Shielding gas reaches a laser weld through a jointed hose that the operator bends by hand. Design the tip that ends it.

The hose's last link is 12 mm across and has an M8 thread, 10 mm deep; its end face is the datum. The tip should bring the gas 40 to 50 mm further, so that the plastic hose stays back from the heat, and it must be slim enough at the end not to hide the seam. About 15 litres of argon flow each minute. Reflected laser light, hot fumes and spatter strike it. It is screwed in by hand, and 200 are needed a year.

Copper carries heat away from the tip quickly, reflects stray laser light and gives spatter little hold. The part is round throughout, so it is turned from rod.

The bore is 4 mm. At 15 litres a minute the gas leaves at 0.00025 / 0.0000126 = 20 m/s. With the thread the part is 54 mm long, over 13 bore diameters, so it is drilled from both ends.

The first 12 mm match the hose's 12 mm end and give fingers a grip. From there the outside tapers to 6.4 mm at 46 mm, which leaves a wall of 1.2 mm at the tip and a clear view of the seam. The M8 stub is 8 mm long, shorter than its socket, so the shoulder seats. A 6 mm relief behind the thread lets the tool run out; the wall there is 1 mm, the thinnest place.

CAD program (build123d, mm):

```python
"""Gas nozzle."""

import math
from build123d import *

WAY = {"+X": (1, 0, 0), "-X": (-1, 0, 0), "+Y": (0, 1, 0), "-Y": (0, -1, 0), "+Z": (0, 0, 1), "-Z": (0, 0, -1)}


def across(axis, level=0):
    """The sketch plane square to an axis."""
    return {"X": Plane.YZ.offset(level), "Y": Plane.XZ.offset(-level), "Z": Plane.XY.offset(level)}[axis[-1]]


NOZZLE_L = 46
NOZZLE_BORE = 4
NOZZLE = [(3.2, -8), (4, -7.2), (4, -2), (3, -2), (3, 0), (6, 0), (6, 12), (3.2, NOZZLE_L)]  # M8 stub with a relief


def bends(corners):
    """Each corner as (where its round starts, its middle, where it ends); a sharp one is a single point."""
    out = []
    for before, corner, after in zip(corners[-1:] + corners[:-1], corners, corners[1:] + corners[:1]):
        p, r = Vector(corner[:2]), corner[2] if len(corner) > 2 else 0
        if not r:
            out.append((p,))
            continue
        a, b = (Vector(before[:2]) - p).normalized(), (Vector(after[:2]) - p).normalized()
        half = math.radians(a.get_angle(b)) / 2
        out.append((p + a * r / math.tan(half), p + (a + b).normalized() * (r / math.sin(half) - r), p + b * r / math.tan(half)))
    return out


def outline(corners):
    """A face through corners (u, v) or (u, v, radius)."""
    runs, edges = bends(corners), []
    for run, after in zip(runs, runs[1:] + runs[:1]):
        if len(run) == 3:
            edges.append(Edge.make_three_point_arc(*run))
        if (run[-1] - after[0]).length > 1e-4:
            edges.append(Edge.make_line(run[-1], after[0]))
    return Face(Wire(edges))


def turn(profile, axis="Z", at=(0, 0), mode=Mode.ADD):
    """Revolves a profile of (radius, level) or (radius, level, round)."""
    along, radial = Vector(WAY["+" + axis[-1]]), Vector(WAY["-Y" if "X" in axis else "-X"])
    origin = across(axis).from_local_coords(tuple(at))
    revolve(outline(profile).moved(Location(Plane(origin, radial, radial.cross(along)))), Axis(origin, along), mode=mode)


with BuildPart() as nozzle:
    turn([(NOZZLE_BORE / 2, NOZZLE[0][1]), *NOZZLE, (NOZZLE_BORE / 2, NOZZLE_L)])

result = nozzle.part
```
